This panel closes the top of a robotic mower's shell, frames its control lid and carries its camera pod.

Datum: midway between the two rear screws, on their seats. X forward, Z up.

- Shell screws, 3.5 mm, from below: X 0, ±50, Z 0; X 235, ±86, Z −8; X 430, ±71, Z −58. Each seat is the floor of a well in the shell, 8.4 mm across.
- Bed in the shell: X −52 to 471, about 197 mm at its widest, sunk 2.7 mm. Under lid and stop button the shell is open, X 57 to 321, 73 mm to each side; the top of the electronics' cover lies there at Z −18.
- Shell crown on the middle line: Z 15 at X 0, 23 at X 145, 16 at X 230, −1 at X 320, −26 at X 400. Outside the pod, stand 10 mm above it at most.
- Lid and stop button fill X 70 to 312, 66 mm to each side. The lid hinges at its rear and needs 5 mm free there.
- Pod screws, from below: X 429, ±51, Z −21; X 399, ±34, Z −12. Pod leads, 2.5 and 1.5 mm, pass at X 419, each with its angled plug, 15 mm across.
- A hand leans on it with 100 N.
- Full sun and rain; the electronics below are sealed separately.
- 30,000 a year.

Full sun on a large visible face decides the material: ASA, moulded with a 2.5 mm wall.

The panel follows the shell's crown but stands above it, by 1 mm at the rear and 7 mm at the front. The edge then reads as a clean step, rounded to 2 mm, and hides small differences in height between the two mouldings.

Six bosses on the underside take the shell screws, so no screw shows from above. The opening is about 251 × 134 mm and leaves nearly 7 mm behind the lid for its swing. So large a hole would leave the sides limp under a hand, so a collar runs down round it and stiffens its edge.

Four hollow turrets, 12 mm across, rise to the pod's seats. Their screws go in from below. An 18 mm hole passes the leads. All of it draws straight up and down, with no slides.

The part in build123d (millimetres):

```python
"""Top panel. The origin is the mower's, on the lawn under the front axle; the brief's datum lies at (-345, 0, 270)."""

import math
from functools import cache
from build123d import *

WALL = 2.5
DRAFT, CORE_DRAFT = 1, 0.6
GAP = 0.3  # seam between mouldings
BIG, MID, SMALL = 4.2, 3.5, 2.9  # thread-forming screws
PILOT = {BIG: 3.3, MID: 2.8, SMALL: 2.3}
BOSS = {BIG: 8.6, MID: 7.2, SMALL: 6}
CLEAR = {BIG: 4.6, MID: 3.9, SMALL: 3.3}
ROOF = [(-460, 260, 91, 248, 109, 231, 1), (-400, 275, 99, 262, 122, 241, 1), (-345, 285, 105, 270, 139, 241, 1), (-280, 291, 111, 274, 155, 237, 1),
        (-200, 293, 115, 274, 169, 230, 2), (-115, 286, 115, 266, 181, 222, 4), (-25, 269, 112, 249, 181, 208, 6), (55, 244, 105, 226, 178, 190, 7),
        (110, 222, 98, 206, 170, 172, 7), (165, 189, 90, 176, 150, 150, 7), (215, 146, 84, 136, 134, 116, 7)]
PANEL_PLAN = [(128, 0, 190), (114, 81, 24), (-130, 104, 1800), (-380, 84, 36), (-400, 0, 150)]
BED = 2.7  # depth of the panel's bed in the shell; the panel's edge ends GAP above it
PANEL_SCREWS = [(-345, 50, 270), (-110, 86, 262), (85, 71, 212)]
CONSOLE_PLAN = [(-282, 59, 12), (-190, 67.5, 400), (-69, 67, 100), (-35, 60.5, 15), (-31, 0, 200)]  # opening for lid and button
CONSOLE_Z = 252  # the cover's top, under the lid
PANEL_ROUND = 2
HOOD_SCREW = (84, 51, 249)
CAP_SCREW = (54, 34, 258)
POD_LEAD = (74, 0)  # where the pod's cables go down


def slope(degrees):
    return math.tan(math.radians(degrees))


def both(half, across=1):
    """Corners of one side, followed by their mirror images."""
    return half + [(*p[:across], -p[across], *p[across + 1:]) for p in reversed(half) if p[across]]


def outline(corners, inset=0.0, z=0.0):
    """A closed outline through corners (x, y, radius), drawn inset."""
    if sum(a[0] * b[1] - a[1] * b[0] for a, b in zip(corners, corners[1:] + corners[:1])) < 0:
        corners = corners[::-1]
    points, bends = [Vector(c[0], c[1], z) for c in corners], []
    for k, p in enumerate(points):
        a, b = (p - points[k - 1]).normalized(), (points[(k + 1) % len(points)] - p).normalized()
        turn = math.atan2(a.cross(b).Z, a.dot(b))
        inward = Vector(-(a + b).Y, (a + b).X).normalized()
        p, r = p + inward * (inset / math.cos(turn / 2)), corners[k][2] if len(corners[k]) > 2 else 0
        r = max(r - inset * math.copysign(1, turn), 0.4) if r and abs(turn) > 1e-4 else 0
        reach = r * math.tan(abs(turn) / 2)
        bends.append((p - a * reach, p + inward * math.copysign(r / math.cos(turn / 2) - r, turn), p + b * reach, r))
    edges = []
    for k, (start, middle, end, r) in enumerate(bends):
        edges += [Edge.make_three_point_arc(start, middle, end)] if r else []
        edges.append(Edge.make_line(end, bends[(k + 1) % len(bends)][0]))
    return Wire(edges)


def ruled(sections):
    """A straight loft whose flat sides are true planes."""
    sides = []
    for side in Solid.make_loft(sections, True).faces():
        flat = side.geom_type == GeomType.BSPLINE and side.is_planar
        sides.append(Face(Wire.make_polygon([side.position_at(u, v) for u, v in ((0, 0), (1, 0), (1, 1), (0, 1))])) if flat else side)
    return Solid(Shell(sides))


def stack(corners, *levels, on=Plane.XY):
    """A solid through one outline at several levels (height, inset)."""
    return ruled([on * outline(corners, inset, z) for z, inset in levels])


def block(corners, z0, z1, inset=0.0, draft=DRAFT, on=Plane.XY):
    """A drafted prism that narrows from z0 to z1."""
    if not draft:
        return Solid.extrude(Face(on * outline(corners, inset, z0)), on.z_dir * (z1 - z0))
    return stack(corners, (z0, inset), (z1, inset + abs(z1 - z0) * slope(draft)), on=on)


def turned(profile, at=(0, 0), on=Plane.XY):
    """A solid of revolution from corners (radius, height)."""
    return on * (Pos(*at) * Solid.revolve(Face(Plane.XZ * outline(profile)), 360, Axis.Z))


def post(at, z0, z1, d, draft=DRAFT, on=Plane.XY):
    """A round post from its root z0 to its tip z1, where it is d across."""
    return turned([(0, z0), (d / 2 + abs(z1 - z0) * slope(draft), z0), (d / 2, z1), (0, z1)], at[:2], on)


def pin(at, z0, z1, d, on=Plane.XY):
    return post(at, z0, z1, d, 0, on)


def pilot(at, mouth, end, size, on=Plane.XY):
    """The cored hole for a thread-forming screw, with its lead-in."""
    way, r = math.copysign(1, end - mouth), PILOT[size] / 2
    taper = abs(end - mouth) / 2 * slope(CORE_DRAFT)
    return turned([(0, mouth - way), (r + 0.5, mouth - way), (r + 0.5, mouth), (r + taper, mouth + way * 0.6), (r - taper, end), (0, end)], at[:2], on)


def boss(at, root, tip, size, on=Plane.XY):
    return post(at, root, tip, BOSS[size], 0.6, on)


def height(solid, at):
    """Where the top of a solid lies over a point of the plan."""
    return max(p.Z for p, _ in solid.find_intersection_points(Axis((at[0], at[1], 0), (0, 0, 1))))


def rounded(solid, r, above=0.5):
    """The solid with the rim of its upward faces rounded."""
    up = [f for f in solid.faces() if f.normal_at().Z > above]
    rim = [e for f in up for e in f.edges() if sum(e.is_same(other) for g in up for other in g.edges()) == 1]
    return solid.solid().fillet(r, rim)


def pairs(*points):
    """Each point on the right and on the left."""
    return [(p[0], side * p[1], *p[2:]) for p in points for side in (-1, 1)]


@cache
def roof(depth=0.0, panel=False):
    """Crown and shoulders; for the top panel, the crown alone with its rise."""
    sections = []
    for k, (x, top, y1, z1, y2, z2, rise) in enumerate(ROOF):
        before, after = ROOF[max(k - 1, 0)], ROOF[min(k + 1, len(ROOF) - 1)]
        fall, side = (after[1] - before[1]) / (after[0] - before[0]), (z1 - z2) / (y2 - y1)
        under = lambda across: depth * math.hypot(1, fall, across) - rise * panel
        crown, crease, shoulder = Vector(x, 0, top - under(0)), Vector(x, y1, z1 - under(0.35 if panel else 0.52)), Vector(x, y2, z2 - under(side))
        edge = Vector(x, 205, shoulder.Z - (205 - y2) * (side + 0.0012 * (205 - y1)))
        foot = Vector(x, y1 if panel else 205, 30)
        other = lambda p: Vector(p.X, -p.Y, p.Z)
        if panel:
            edges = [Edge.make_three_point_arc(other(crease), crown, crease), Edge.make_line(crease, foot), Edge.make_line(foot, other(foot)),
                     Edge.make_line(other(foot), other(crease))]
        else:
            edges = [Edge.make_three_point_arc(other(crease), crown, crease), Edge.make_three_point_arc(crease, shoulder, edge), Edge.make_line(edge, foot),
                     Edge.make_line(foot, other(foot)), Edge.make_line(other(foot), other(edge)),
                     Edge.make_three_point_arc(other(edge), other(shoulder), other(crease))]
        sections.append(Wire(edges))
    return Solid.make_loft(sections)


def crown(depth=0.0):
    return roof(depth, True)


def panel_walls(depth=0.0, draft=0.6):
    """The top panel's outline; with negative draft, that of its bed."""
    return stack(both(PANEL_PLAN), (190, depth - 70 * slope(draft)), (310, depth + 50 * slope(draft)))


def console_opening(inset=0.0):
    return block(both(CONSOLE_PLAN), CONSOLE_Z + 8, 310, inset + 0.2, -0.6)


turrets = pairs(HOOD_SCREW, CAP_SCREW)
with BuildPart() as room:
    add((panel_walls(WALL) & crown(WALL)).fuse(*[post(p, 215, p[2] - WALL, 7.6) for p in turrets]))
    add([boss(p, p[2] + 30, p[2], MID) for p in pairs(*PANEL_SCREWS)], mode=Mode.SUBTRACT)
with BuildPart() as panel:
    add(rounded(panel_walls() & crown(), PANEL_ROUND))
    add([post(p, 222, p[2], 12) for p in turrets])  # seats of the pod
    add(room.part, mode=Mode.SUBTRACT)
    add(roof(BED - GAP) - panel_walls(WALL + 1), mode=Mode.SUBTRACT)
    add(block(both(CONSOLE_PLAN), CONSOLE_Z + 8, 310, -1.5, -0.6) & crown(1))  # collar
    add([console_opening(), pin(POD_LEAD, 225, 260, 18), *[pin(p, p[2] - 4, p[2] + 1, CLEAR[MID]) for p in turrets],
         *[pilot(p, p[2], height(crown(), p) - 2.5, MID) for p in pairs(*PANEL_SCREWS)]], mode=Mode.SUBTRACT)

result = panel.part
```
